This is the left half of the round housing over a robot's shoulder drive. People lean on it with about 100 N.

Datum: the arm's roll axis, at the lift axis; distances ahead, behind and below.
- Rib: a disc of radius 129.1, centred 215 behind and 15 below, with M3 threads every 45° from 22.5°.
- Hoses turn round behind the drive up to 315 behind, within 40 of the roll axis.
- The arm's frame turns inside, within a radius of 73, from 130 behind forwards. The arm's own skin, radius 79, starts 71 ahead.
- A bracket 76 wide, between 76 and 94 to the left, comes up from the lift axis, 176 below, towards the rib's centre. A cover closes the gap round it.
- Right half: meets on the upright middle plane. Straps under the seam have M3 threads at 18° from it, 56 ahead (top and bottom) and 66 behind (top).
- Painted; no steel moulds. 10 a year.

The housing is made of three round volumes: a ball of 132 mm radius over the rib, a dome of 72 mm radius behind it, and a neck of 79 mm radius that matches the arm's skin. Blends of 6 and 12 mm join them. The ball alone would clear the turning hoses by 15 mm; the dome gives them more room.

Split on the middle plane, each half is widest at its edge and leaves a plain tool without undercuts. So I vacuum form it from ABS, cheap at ten a year and springy under a hand. The wall is 2.5 mm after forming: half a ball has twice the area of its flat outline, so the sheet thins to about half and must start about 5 mm thick. The ball's inside is 0.4 mm larger than the rib, since formed walls vary. In the neck 3.5 mm stays free round the turning frame.

The neck ends 68 mm ahead, 3 mm short of the arm's skin, which turns against it.

A router cuts a slot 84 mm wide for the bracket, 4 mm clear on each side. It runs out through the lower seam edge, so that this half slides on sideways past the bracket, and the cover closes it there. The slot's inner end lies 201 mm from the lift axis, which leaves about 4 mm there too: if it ended 10 mm sooner, the bracket's outer edges would cut about 0.1 mm into the shell in the slot's 12 mm corners. Seven holes of 3.4 mm take the screws: four into the rib and three into the straps. The edge stops 0.4 mm short of the middle plane, half of the seam.

The part in build123d (millimetres):

```python
"""Left ball shell."""

import functools
from math import atan2, cos, degrees, radians, sin
from build123d import *

SWING = 18
LIFT = 6
SHOULDER_HEIGHT = 840
ARM_OFFSET = 176
COLUMN = Rot(0, 0, 180 - SWING)
SHOULDER = COLUMN * Pos(0, 0, SHOULDER_HEIGHT) * Rot(0, -LIFT, 0)
DRIVE_3 = SHOULDER * Pos(0, 0, ARM_OFFSET)
SKIN = 2.5
ARM_R = 79
ARM_SEAM = 68
BALL, BALL_R = (-215, -15), 132  # its centre, along and above the arm's roll axis
TAIL, TAIL_R = -322, 72  # the small dome behind the ball
CARRIER_3 = -170
ROLL_3 = DRIVE_3 * Plane((CARRIER_3, 0, 0), x_dir=(0, 1, 0), z_dir=(1, 0, 0)).location
UP = (Align.CENTER, Align.CENTER, Align.MIN)
CLEAR = {3: 3.4, 4: 4.5, 5: 5.5, 6: 6.6, 8: 9, 10: 11}


def at(x, y, z=0, out=(0, 0, 1)):
    """A place on a face; its z points out of the face."""
    return Plane((x, y, z), z_dir=out).location


def polar(r, angle):
    return r * cos(radians(angle)), r * sin(radians(angle))


def radial(r, angles, z=0):
    return [at(*polar(r, a), z, (*polar(1, a), 0)) for a in angles]


def evenly(count, start=0):
    return [start + 360 * k / count for k in range(count)]


def spun(profile):
    """The solid of a profile of (radius, z) about z."""
    with BuildPart() as part:
        with BuildSketch(Plane.XZ):
            Polygon(*profile, align=None)
        revolve(axis=Axis.Z)
    return part.part


def ring(inner, outer, z0, z1):
    return spun([(inner / 2, z0), (outer / 2, z0), (outer / 2, z1), (inner / 2, z1)])


def block(x0, x1, y0, y1, z0, z1):
    return Solid.make_box(x1 - x0, y1 - y0, z1 - z0, Plane((x0, y0, z0)))


def cut(places, tool):
    add([p * tool for p in places], mode=Mode.SUBTRACT)


def drill(places, d, depth, above=0):
    """Plain holes, into the face at each place."""
    cut(places, ring(0, d, -depth, above))


SEAM = 0.4  # half the gap between two half shells
BALL_RIB_Z = BALL[0] - CARRIER_3
BALL_SCREW_ANGLES = evenly(8, 22.5)
TO_BALL = degrees(atan2(ARM_OFFSET + BALL[1], BALL[0]))
BALL_SLOT = 84
BALL_SLOT_END = 201  # from the lift axis, so that the slot's round corners clear the bracket's edges
BALL_RIB = Pos(0, BALL[1], BALL_RIB_Z)


@functools.cache
def ball_body(inset):
    """Ball, dome and neck, placed from the arm's roll axis: x ahead, y to the left, z up."""
    toward_tail = Vector(TAIL - BALL[0], 0, -BALL[1])
    with BuildPart() as ball:
        with BuildSketch(Plane((BALL[0], 0, BALL[1]), x_dir=toward_tail, z_dir=(0, 1, 0))) as side:
            Circle(BALL_R - inset)
            with Locations((toward_tail.length, 0)):
                Circle(TAIL_R - inset)
            fillet([v for v in side.vertices() if abs(v.Y) > 10], 6 + inset)
            split(bisect_by=Plane.XZ)
        revolve(axis=Axis((BALL[0], 0, BALL[1]), toward_tail))
        with Locations(Plane((BALL[0], 0, 0), x_dir=(0, 0, 1), z_dir=(1, 0, 0)).location):
            Cylinder(ARM_R - inset, ARM_SEAM + 20 - BALL[0], align=UP)
        fillet([e for e in ball.edges() if e.geom_type not in (GeomType.LINE, GeomType.CIRCLE) and BALL[0] < e.center().X < 0], 12 + inset)
    return ball.part


BALL_SCREWS = [DRIVE_3.inverse() * ROLL_3 * BALL_RIB * p for p in radial(BALL_R, BALL_SCREW_ANGLES)]
STRAPS = [Plane((x, 0, 0), x_dir=(0, up, 0), z_dir=(1, 0, 0)).location for x, up in ((ARM_SEAM - 12, 1), (ARM_SEAM - 12, -1), (-66, 1))]
STRAP_SCREWS = radial(ARM_R + 0.04, (72, 108))
STUB_SCREWS = [frame * p for frame in STRAPS for p in STRAP_SCREWS]


def ball_slot(play):
    """Where the bracket enters the ball."""
    with BuildSketch(Plane.XZ) as slot:
        with Locations(Pos(0, -ARM_OFFSET) * Rot(0, 0, TO_BALL) * Pos(BALL_SLOT_END - 52, 0)):
            RectangleRounded(104 - 2 * play, BALL_SLOT - 2 * play, 12)
    return slot.sketch


def ball_half(side):
    with BuildPart() as half:
        add(ball_body(0))
        add(ball_body(SKIN), mode=Mode.SUBTRACT)
        add(block(-500, ARM_SEAM, *sorted((side * SEAM, side * 200)), -200, 200), mode=Mode.INTERSECT)
    return half.part


side = 1

with BuildPart() as shell:
    add(ball_half(side))
    if side > 0:
        extrude(ball_slot(0), 2 * BALL_R, dir=(0, 1, 0), mode=Mode.SUBTRACT)
    drill([p for p in BALL_SCREWS + STUB_SCREWS if p.position.Y * side > 0], CLEAR[3], 5, 1)

result = shell.part
```
